This shaft links a frameless motor to a strain wave reducer in a robot joint, and a cable tube of 19 mm turns slowly inside it. All positions are from its front end.

- Reducer input: four M3 screws into the front end, on a 28 mm circle; its 35.02 mm recess centres on the first 2 mm of the shaft.
- Front bearing 35 x 47 x 7, from 2 to 9 mm; it takes thrust.
- Rotor, 40 mm bore, bonded, from 15.5 to 45.5, then a 40 mm bore retaining sleeve to 49. The stator bore is 51.
- Rear bearing 30 x 42 x 7, from 50 to 57.
- Brake, from 60.5 to 74.5; its hub is a disc from 62.1 to 64.6, with a 30 mm hole that four flats narrow to 26.1.
- Encoder ring, 25 mm bore, from 76 to 80, on a 0.5 mm shim.

It runs at up to 3,630 rpm with 2.4 N m at peak; the spring preload is 250 N. The arm's weight matters. We need 900 a year.

At 2.4 N m strength hardly counts. Seats, threads and weight shape this shaft. 42CrMo4 gives hard-wearing journals and sound M3 threads, and it is turned, then ground on the bearing seats.

The 21 mm bore leaves 1 mm round the cable tube. At the front, 7 mm of wall holds the four threads. The bearing seats are 0.01 mm over size for a light press, and the front one ends at a shoulder that takes the thrust. The rotor seat is 0.06 mm under 40 for the adhesive, with a collar in front as its stop.

Under the rotor the bore opens to 33 mm over 34 mm of length, which removes 0.14 kg and some inertia and leaves about 3.5 mm of wall. A boring bar reaches it through the bore.

Four milled flats, 26 mm apart, drive the brake. They start behind the rear bearing, so the hub slides on after that bearing. The end steps down to 25 mm, and that shoulder carries the encoder's shim.

The model, in build123d:

```python
"""Large motor shaft. Its front end lies at z = 47, and z runs toward the encoder ring."""

from build123d import *

PLAY = 0.03
BOND = 0.06
DRAW = 0.1  # a coupling's countersinks lie this much further from its face than the threads, so that the heads pull the faces tight
JOURNAL_PRESS = 0.01
SEAL_SINK = 0.5
O_RING_GROOVE = {1: (1.5, 0.75), 1.5: (2, 1.15)}
SEAM_SLANT = 23
WAVE_SCREWS = 4
MOTOR_LEAD_ANGLE = 120
BEARING_WIDTH = 7
WAVE_SPRING = 1.5
BOARD = 1.6
READER_GAP = 0.5
REDUCER_RECESS = 2
GROOVE_W = 1.6
DECK = 4
BRIDGE_SKIRT = 2
BRIDGE_SCREW = 30
BRIDGE_THREAD = 6
UNDER_BOARD = 2.5
CODE_HUB = 0.5
MOTOR_SHIM = 0.5
EFFICIENCY = 0.75  # of a reducer under load


class Joint:
    """A joint module. z runs from the output face to the cap; the side port points along +x."""

    def __init__(self):
        # The torque that motor and reducer bear without a pause while holding or at welding speeds; at 2000 rpm the reducer's full life allows at_speed.
        self.rated = min(self.mean_limit, int(self.motor_torque * self.ratio * EFFICIENCY))
        self.r = self.d / 2
        self.spigot_h = self.ring_h + self.band_h
        self.coupling_z = self.ring_h + self.band_h / 2 - DRAW
        self.dowel_r = (self.spigot_d + self.spigot_bore) / 4
        self.nose_z = self.spigot_h + 0.5
        self.output_z = self.nose_z + self.floor
        self.race_z = self.output_z + self.output_h
        self.shield_z = self.race_z + self.race_h
        self.spline_top = self.shield_z - REDUCER_RECESS - 1.2
        self.recess_d = self.output_d + 1
        self.carrier_z = self.shield_z + self.flange
        self.seat_z = self.carrier_z + self.flange
        self.bulkhead_top = self.seat_z + self.bulkhead_h
        self.front_bearing_z = self.carrier_z - self.lip - BEARING_WIDTH
        self.groove_z = self.front_bearing_z - GROOVE_W
        self.shaft_z = self.front_bearing_z - 2
        self.wave_web_z = self.shaft_z - 4
        self.wave_z = self.output_z + 3.5
        self.seal_z = self.wave_z + SEAL_SINK
        self.sleeve_z = self.output_z + 2
        self.o_ring_sink = O_RING_GROOVE[self.cord][1] / 2
        self.stack_z = self.carrier_z + 1.5 + self.winding
        self.stack_top = self.stack_z + self.stack
        self.rear_bearing_z = self.stack_top + self.winding + 1.5
        self.shaft_room_z = self.carrier_z + 2, self.rear_bearing_z - 3
        self.spring_z = self.rear_bearing_z + BEARING_WIDTH
        self.brake_z = self.spring_z + WAVE_SPRING + self.lip
        self.reader_z = self.brake_z + self.pillars[0]
        self.motor_ring_z = self.reader_z - READER_GAP - self.code_h
        self.output_ring_z = self.reader_z + BOARD + READER_GAP
        self.deck_z = self.output_ring_z + self.code_h + CODE_HUB
        self.deck_top = self.deck_z + DECK
        self.tube_top = self.deck_top + 1
        self.tube_ends = [Pos(0, 0, self.nose_z) * Rot(180, 0, 0), Pos(0, 0, self.tube_top)]
        self.plug_slot = Rot(0, 0, MOTOR_LEAD_ANGLE) * Pos(self.lead_r - 0.5, 0, self.brake_z) * Rot(0, 0, 90)
        self.bridge_d, self.bridge_bore = self.carrier_d + 2 * BRIDGE_SKIRT, self.brake_d + 1
        self.bridge_screw_z = self.brake_z - BRIDGE_THREAD + BRIDGE_SCREW
        self.board_z = self.deck_top + UNDER_BOARD
        self.board_top = self.board_z + BOARD
        self.edge_r = self.board_d / 2 - 0.5
        self.well_z = self.board_top + self.pillars[1]
        self.pad_place = Rot(0, 0, MOTOR_LEAD_ANGLE) * Pos(self.phase_r + 2, 0, self.deck_top)
        self.port = Pos(self.port_x, 0, self.port_z) * Rot(0, 90, 0)
        self.seam = Plane(Pos(0, 0, self.seam_z) * Rot(0, -SEAM_SLANT, 0))


class Large(Joint):
    name = "Large"
    d, length, port_z, port_x, port_d, blend, seam_z, bevel, badge_d = 120, 160, 87, 74, 116, 6, 127, 7, 58
    ring_d, ring_h, band_h, band_seat = 118, 4.5, 10, 114
    wall, spigot_d, spigot_bore, floor, bulkhead_h, bulkhead_bore = 3.5, 106, 92, 6, 10, 92
    m, small_m, coupling_screw, reducer_screw, output_screw, brake_screw, cap_screw = 4, 3, 10, 35, 12, 20, 6  # screws
    size, ratio, at_speed, mean_limit, peak = 25, 121, 87, 140, 217  # high-torque reducer: N m at 2000 rpm, on average and at peak
    reducer_d, reducer_pcd, race_h, output_d, output_pcd, output_h, pilot_d, hat_d = 110, 102, 21, 85, 77, 13, 64, 63
    cord, flange_o_ring, shield_o_ring, track_d = 1.5, 65, 88, 20  # the seals of the grease chamber
    stator_d, stator_bore, stack, winding, rim, rotor_bore, motor_torque = 70, 51, 26, 5, 2, 40, 1.6
    flange, carrier_d, lip, lead_r, lead_hole = 3, 86, 2, 30, 7
    front_bearing, rear_bearing, tube_bearing, preload, seal_d = (35, 47), (30, 42), (17, 23), 250, 95  # 6807, 6806 and 6703; N
    shaft_bore, shaft_room, wave_pcd, flats, code_seat = 21, 33, 28, 26, 25
    brake_d, brake_h, brake_pcd, brake_torque = 68, 14, 60, 2
    code_d, code_h, tube_d, tube_bore = 44, 4, 19, 14  # encoder rings and cable tube
    motor_shim_d, output_shim_d = 35, 24  # DIN 988
    pillar_r, pillars, leg_w, pad, board_d, board_hole = 39, (20, 10), 20, (16, 36), 100, 24
    power_d, motor_lead_d, lanes, phase_r, loop_r, bight_r = 2.5, 4, (2, -3), 29, 25, 36  # harness
    link_d, link_bore, link_wall, link_flange_h, link_web, link_relief = 80, 64, 2.5, 34, 7, 8  # the link tube at this size's port


LARGE = Large()
UP = (Align.CENTER, Align.CENTER, Align.MIN)


def profile(*corners, plane=Plane.XZ):
    """A closed outline through (radius, z) corners; a third number chamfers that corner or, if negative, rounds it."""
    with BuildSketch(plane) as outline:
        Polygon(*[c[:2] for c in corners], align=None)
        for x, y, size in (c for c in corners if len(c) == 3):
            corner = outline.vertices().sort_by_distance((x, y, 0))[0]
            chamfer(corner, size) if size > 0 else fillet(corner, -size)
    return outline.sketch


def circle_of(radius, count, z=0, start=0):
    return [Rot(0, 0, start + k * 360 / count) * Pos(radius, 0, z) for k in range(count)]


def shaft_room(j):
    """The shaft is hollowed out under the rotor, for less mass and inertia."""
    low, high = j.shaft_room_z
    return profile((j.shaft_bore / 2, low), (j.shaft_room / 2, low), (j.shaft_room / 2, high), (j.shaft_bore / 2, high))


j = LARGE

bore, seat = j.shaft_bore / 2, (j.rotor_bore - BOND) / 2
front, rear = ((bearing[0] + JOURNAL_PRESS) / 2 for bearing in (j.front_bearing, j.rear_bearing))
code, shoulder, end = (j.code_seat - PLAY) / 2, j.front_bearing_z + BEARING_WIDTH, j.motor_ring_z + j.code_h
with BuildPart() as part:
    outline = profile((bore, j.shaft_z), (front, j.shaft_z, 0.3), (front, shoulder), (front + 1.5, shoulder), (front + 1.5, j.carrier_z + 1),
                      (seat + 2.5, j.carrier_z + 1), (seat + 2.5, j.stack_z - 2), (seat, j.stack_z - 2), (seat, j.rear_bearing_z - 1, 0.3),
                      (rear + 1.5, j.rear_bearing_z - 1), (rear + 1.5, j.rear_bearing_z), (rear, j.rear_bearing_z), (rear, j.spring_z), (rear - 0.3, j.spring_z + 1),
                      (rear - 0.3, j.motor_ring_z - MOTOR_SHIM, 0.3), (code, j.motor_ring_z - MOTOR_SHIM), (code, end, 0.3), (bore, end))
    revolve(outline, Axis.Z)
    revolve(shaft_room(j), Axis.Z, mode=Mode.SUBTRACT)
    with Locations(circle_of(j.flats / 2 + 5, 4, j.brake_z)):  # the brake's hub
        Box(10, 30, 30, align=UP, mode=Mode.SUBTRACT)
    with Locations(circle_of(j.wave_pcd / 2, WAVE_SCREWS, j.shaft_z)):
        Hole(j.small_m / 2, 7)

result = part.part
```
